Design the lid for a small switch box that a child plugs into a toy's deck. Heights are from the deck, positions from the box's centre.

The open tub below ends at 11 mm. Its outline is 16 x 33 mm with 3.2 mm cut corners and sides set in 0.5 mm over the middle 13 mm. Two screw posts, about 4.5 mm across, rise to 13 mm at y ±10.6, for ST2.2 x 8 screws with heads 4.2 mm wide and 1.8 high.

A slide switch, 6.9 x 12.7 mm, rests on ribs with its top at 15.6 mm. It is held sideways but neither lengthwise nor from above. Its 3 x 4 mm slider moves 4 mm along y, pushed with about 2 N. A 1 mm lead leaves at each end through a notch 0.8 mm deep in the tub's rim and should resist a tug. The box may be up to 19 mm high; 60,000 a year.

What the tub leaves undone, the lid has to do: hold the switch down, stop it lengthwise and grip the leads.

Its roof is 1.4 mm thick with the underside at 15.6 mm, exactly on the switch. Two short blocks hang 0.1 mm beyond the switch's ends and take the push of the finger. The rim closes flat on the tub, so a 1 mm lead in a 0.8 mm notch is pinched by 0.2 mm.

Two wells reach down over the screw posts by 1.2 mm and line up the halves. Each has a 1.5 mm floor under the screw head, which ends 0.7 mm below the top, out of the finger's way. A slot of 4 x 9 mm gives the slider its 4 mm with 0.5 mm to spare all round.

Injection-moulded ABS suits the shape, with 1 degree of draft on the walls and the outsides of the wells; slot and wells all open in the direction of pull. The slot, the wells' bores and the two blocks are straight, but at most 2.5 mm deep, so they still release.

CAD program (FreeCAD, mm):

```python
"""Switch cover."""

import math

import FreeCAD as App
import Part
from FreeCAD import Vector

THIN = 1.4  # ribs, rims and small shells
CLEAR_D = 2.4
BOSS_D = 4.6
CASE_T = 1.5
SPIGOT = 1.2
BLOCK_W, BLOCK_L, BLOCK_H, BLOCK_SEAM, BLOCK_CUT = 16, 33, 17, 11, 3.2
WAIST_L, WAIST_DEEP = 13, 0.5
BLOCK_SCREW_Y = 10.6
BLOCK_POST_H = 13
BLOCK_WELL_D = 6.9
SWITCH_L = 12.7
SLIDER_L = 4
SLIDER_W = 3
SLIDER_TRAVEL = 4


def profile(z, corners, shrink=0):
    """A clockwise polygon on the level z, its sides moved in by shrink; a corner's third number rounds it."""
    points = [Vector(c[0], c[1], z) for c in corners]
    bends = []
    for i, corner in enumerate(corners):
        p = points[i]
        way_in = (p - points[i - 1]).normalize()
        way_out = (points[(i + 1) % len(points)] - p).normalize()
        n_in = Vector(way_in.y, -way_in.x, 0)
        n_out = Vector(way_out.y, -way_out.x, 0)
        p = p + (n_in + n_out) * (shrink / (1 + n_in.dot(n_out)))
        if len(corner) > 2:
            radius = corner[2] - shrink
            reach = radius * math.tan(way_in.getAngle(way_out) / 2)
            start = p - way_in * reach
            middle = start + n_in * radius - (n_in + n_out).normalize() * radius
            bends.append((start, middle, p + way_out * reach))
        else:
            bends.append((p, None, p))
    edges = []
    for i, (start, middle, end) in enumerate(bends):
        if middle is not None:
            edges.append(Part.Arc(start, middle, end).toShape())
        edges.append(Part.LineSegment(end, bends[(i + 1) % len(bends)][0]).toShape())
    return Part.Wire(edges)


def mirrored(*corners):
    """The right half of an outline, and then its left half."""
    return [*corners, *((-c[0], *c[1:]) for c in reversed(corners))]


BLOCK_SCREWS = [(0, s * BLOCK_SCREW_Y) for s in (-1, 1)]


def block_outline(z, inset, shrink=0):
    x, y, cut = BLOCK_W / 2 - inset, BLOCK_L / 2 - inset, BLOCK_CUT - 0.59 * inset
    side = [(x, WAIST_L / 2 + 1), (x - WAIST_DEEP, WAIST_L / 2)]
    corner = [(x - cut, y, 1.5), (x, y - cut, 1.5), *side]
    return profile(z, mirrored(*corner, *((c[0], -c[1], *c[2:]) for c in reversed(corner))), shrink)


roof = BLOCK_H - THIN
slope = math.tan(math.radians(1))

# drafted block with a 0.6 chamfer around its top
chamfer_z = BLOCK_H - 0.6 * math.cos(math.radians(1))
cover = Part.makeLoft([
    block_outline(BLOCK_SEAM, 0),
    block_outline(chamfer_z, 0, (chamfer_z - BLOCK_SEAM) * slope),
    block_outline(BLOCK_H, 0, (BLOCK_H - BLOCK_SEAM) * slope + 0.6),
], True, True)
cavity = Part.makeLoft([
    block_outline(BLOCK_SEAM, THIN),
    block_outline(roof, THIN, (roof - BLOCK_SEAM) * slope),
], True, True)
cover = cover.cut(cavity)

# screw wells, and two blocks that stop the switch at its ends
well_h = roof - (BLOCK_POST_H - SPIGOT)
inside = []
for x, y in BLOCK_SCREWS:
    inside.append(Part.makeCone(BLOCK_WELL_D / 2, BLOCK_WELL_D / 2 - well_h * slope, well_h,
                                Vector(x, y, roof), Vector(0, 0, -1)))
for s in (-1, 1):
    inside.append(Part.makeBox(4, 2, 2, Vector(-2, s * (SWITCH_L / 2 + 1.1) - 1, roof - 2)))
cover = cover.multiFuse(inside).removeSplitter()

for x, y in BLOCK_SCREWS:
    cover = cover.cut(Part.makeCylinder((BOSS_D + 0.05) / 2, SPIGOT, Vector(x, y, BLOCK_POST_H - SPIGOT)))
    cover = cover.cut(Part.makeCylinder(BOSS_D / 2, BLOCK_H - BLOCK_POST_H - CASE_T,
                                        Vector(x, y, BLOCK_POST_H + CASE_T)))
    cover = cover.cut(Part.makeCylinder(CLEAR_D / 2, BLOCK_H - BLOCK_POST_H, Vector(x, y, BLOCK_POST_H)))

slot_w, slot_l = SLIDER_W + 1, SLIDER_L + SLIDER_TRAVEL + 1
slot = Part.makeBox(slot_w, slot_l, THIN, Vector(-slot_w / 2, -slot_l / 2, roof))
slot = slot.makeFillet(0.5, [e for e in slot.Edges if abs(e.Vertexes[0].Z - e.Vertexes[-1].Z) > THIN / 2])
cover = cover.cut(slot)

result = cover.removeSplitter()
Part.show(result)
```
